Children use this little can to fill a toy robot's water tank, which takes about 120 ml through a neck with an 18.8 mm bore; five fillings at most should do it. The robot can also carry the empty can: its fingers pinch something round, about 9 mm across, against the thumb, and hold no more than 25 g. A child's fingertip should fit through a handle. The can is dropped, stepped on and left in the sun, and 100,000 are needed each year at the price of a throw-in.

A hollow body with a handle, in one piece and at this price, points to blow moulding. HDPE suits the process and bends when it is stepped on instead of cracking.

The body is 71 mm long, 32 wide and up to 28 high. With a wall of about 1 mm it holds some 35 ml, so four fillings are enough, and it weighs about 8 g, well below what the hand can hold.

The spout tapers from about 13 mm at the body to 9 mm. The narrow end fits the robot's grip and leaves room in the tank's neck for air to escape while the child pours. Three small ribs decorate its root.

The spout's bore is 7 mm. In a bore under about 10 mm water and air hardly pass each other, so with this opening alone the can would neither fill at a tap nor pour freely. An air hole of 3 mm is therefore drilled through the outer wall of the handle, in the middle of its sloping rear. While the can stands, the hole's lower edge is 2 mm above the body's top, so a full body doesn't leak. While the child pours, the hole stays above the spout's mouth: by some 54 mm with the spout level, and still by 14 mm with the can upside down.

The handle is a tube 7.2 mm thick that is blown together with the body and leaves up to about 11 mm for a fingertip. The soft tube of plastic must cover it when the mould shuts: at 46 mm across it lies 72 mm wide when flat, just more than the can's length. Corners are well rounded, so that the wall doesn't thin out there.

The model, in FreeCAD:

```python
"""Filling can."""

import math
import FreeCAD as App
import Part
from FreeCAD import Vector

END_TAPER = 4
CAN_BODY, CAN_HALF, CAN_WALL = [(0, 0, 6), (71, 0, 6), (68, 14, 6), (37, 28, 8), (0, 15, 6)], 16, 1.0
CAN_HANDLE = [(63, 8), (67, 22), (56, 36), (46, 37), (38, 23)]
CAN_SPOUT, CAN_SPOUT_D, CAN_RIBS = [(10.5, 9), (10.5, 45)], (16, 9), (13.5, 15.5, 17.5)
CAN_AIR_D = 3  # the air hole, drilled after blowing


def corners(points, fill):
    """An outline's corners, the ways of its sides, the angle at each corner and how far its radius reaches along the sides."""
    at, n = [complex(*p[:2]) for p in points], len(points)
    sides = [at[(k + 1) % n] - at[k] for k in range(n)]
    turns = [math.atan2(q.imag, q.real) for q in (sides[k] / sides[k - 1] for k in range(n))]
    reach = [(p[2] if len(p) > 2 else 0) * math.tan(abs(turn) / 2) for p, turn in zip(points, turns)]
    room = [min(1, fill * abs(sides[k]) / (reach[k] + reach[(k + 1) % n] or 1e-9)) for k in range(n)]
    return at, [s / abs(s) for s in sides], turns, [reach[k] * min(room[k - 1], room[k]) for k in range(n)]


def inset(points, by, least=0.3):
    """The outline moved inward, by one amount or by one for each side; round corners keep the radius least."""
    at, ways, turns, reach = corners(points, 0.92)
    by, hand, out = by if isinstance(by, list) else [by] * len(at), math.copysign(1, sum(turns)), []
    for k, turn in enumerate(turns):
        mean, skew = (by[k - 1] + by[k]) / 2, (by[k - 1] - by[k]) / 2
        slide = skew * hand / math.sin(turn / 2) if abs(turn) > 0.5 else 0
        half_turn = complex(math.cos(turn / 2), math.sin(turn / 2))
        p = at[k] + ways[k - 1] * half_turn * complex(slide, hand * mean / math.cos(turn / 2))
        radius = reach[k] and max(reach[k] / math.tan(abs(turn) / 2) - mean * math.copysign(1, turn * hand), least)
        out.append((p.real, p.imag, radius))
    return out


def outline_edges(points, place=Vector):
    """The lines and arcs through the corners, in their order."""
    at, ways, turns, reach = corners(points, 0.99)
    spot, edges = lambda p: place(p.real, p.imag), []
    for k, turn in enumerate(turns):
        start, end, following = at[k] - ways[k - 1] * reach[k], at[k] + ways[k] * reach[k], (k + 1) % len(at)
        if reach[k]:
            middle = (start + end) / 2 - 1j * (end - start) / 2 * math.tan(turn / 4)
            edges.append(Part.Arc(spot(start), spot(middle), spot(end)).toShape())
        edges.append(Part.LineSegment(spot(end), spot(at[following] - ways[k] * reach[following])).toShape())
    return edges


def outline(points, place):
    return Part.Wire(outline_edges(points, place))


def flattened(solid):
    """A ruled loft with true planes for its flat sides."""
    flat = lambda face: isinstance(face.Surface, Part.BSplineSurface) and face.findPlane() is not None
    if not any(map(flat, solid.Faces)):
        return solid
    skin = Part.makeCompound([Part.Face(face.OuterWire) if flat(face) else face for face in solid.Faces])
    skin.sewShape()
    return Part.Solid(skin.Shells[0])


def slab(points, z0, z1, t, draft, edge):
    """An extrusion that narrows toward z1 by its draft, t inside the outline, with a round edge at z1."""
    way = math.copysign(1, z1 - z0)
    ring = lambda z: outline(inset(points, t + way * (z - z0) * math.tan(math.radians(draft))), lambda x, y: Vector(x, y, z))
    solid = flattened(Part.makeLoft([ring(z0), ring(z1)], True, True))
    end = max(solid.Faces, key=lambda face: way * face.CenterOfMass.z)
    return solid.makeFillet(edge, end.Edges)


def spun(line, t=0, ends=(1, 1), at=(0, 0), angle=0, taper=END_TAPER):
    """A line of (Y, radius) revolved about Y, t inside it, with tapered ends that follow t or open. It is then turned by angle and set at a place."""
    rise = math.copysign(1, line[-1][0] - line[0][0]) * math.tan(math.radians(taper))
    points = [(0, line[0][0] - rise * line[0][1]), *((p[1], p[0], *p[2:]) for p in line), (0, line[-1][0] + rise * line[-1][1])]
    points = [(max(p[0], 0) if 0 < k <= len(line) else 0, *p[1:]) for k, p in enumerate(inset(points, [t * ends[0], *[t] * (len(line) - 1), t * ends[1], 0]))]
    profile = Part.Face(outline(points, lambda r, y: Vector(0, y, -r)))
    solid = profile.revolve(Vector(0, 0, 0), Vector(0, 1, 0), 360)
    solid.Placement = App.Placement(Vector(*at, 0), App.Rotation(Vector(0, 0, 1), angle))
    return solid


def can_body(t):
    (a, b), (root, mouth) = CAN_SPOUT, CAN_SPOUT_D
    long, angle = math.dist(a, b), math.degrees(math.atan2(b[1] - a[1], b[0] - a[0]))
    halves = [slab(CAN_BODY, 0, way * (CAN_HALF - t), t, 2, edge=5 - t) for way in (1, -1)]
    nozzle = spun([(0, root / 2), (0.55 * long, mouth / 2, 8), (long, mouth / 2)], t, (1, -1), a, angle - 90)
    ribs = [spun([(y - 0.7, r - 0.2), (y, r + 0.5, 0.4), (y + 0.7, r - 0.5)], at=a, angle=angle - 90) for y in CAN_RIBS for r in [(root + (mouth - root) * y / (0.55 * long)) / 2]]
    # the handle's line is open: the outline's closing side is left out
    line = outline_edges([CAN_HANDLE[0], *((*p, 5) for p in CAN_HANDLE[1:-1]), CAN_HANDLE[-1]])[:-1]
    start = Vector(*CAN_HANDLE[0], 0)
    way = Vector(*CAN_HANDLE[1], 0) - start
    section = Part.Wire([Part.makeCircle(3.6 - t, start, way).rotated(start, way, 90)])
    handle = Part.Wire(line).makePipeShell([section], True, False)
    body = halves[0].fuse(halves[1]).removeSplitter()
    for solid in (nozzle, handle, *(() if t else ribs)):
        body = body.fuse(solid)
    return body


def air_hole():
    """It runs from the middle of the handle's sloping rear out through the outer wall, above the body's top."""
    a, b = CAN_HANDLE[1:3]
    middle = Vector((a[0] + b[0]) / 2, (a[1] + b[1]) / 2, 0)
    return Part.makeCylinder(CAN_AIR_D / 2, 6, middle, Vector(b[1] - a[1], a[0] - b[0], 0))


result = can_body(0).cut(can_body(CAN_WALL)).cut(air_hole())
Part.show(result)
```
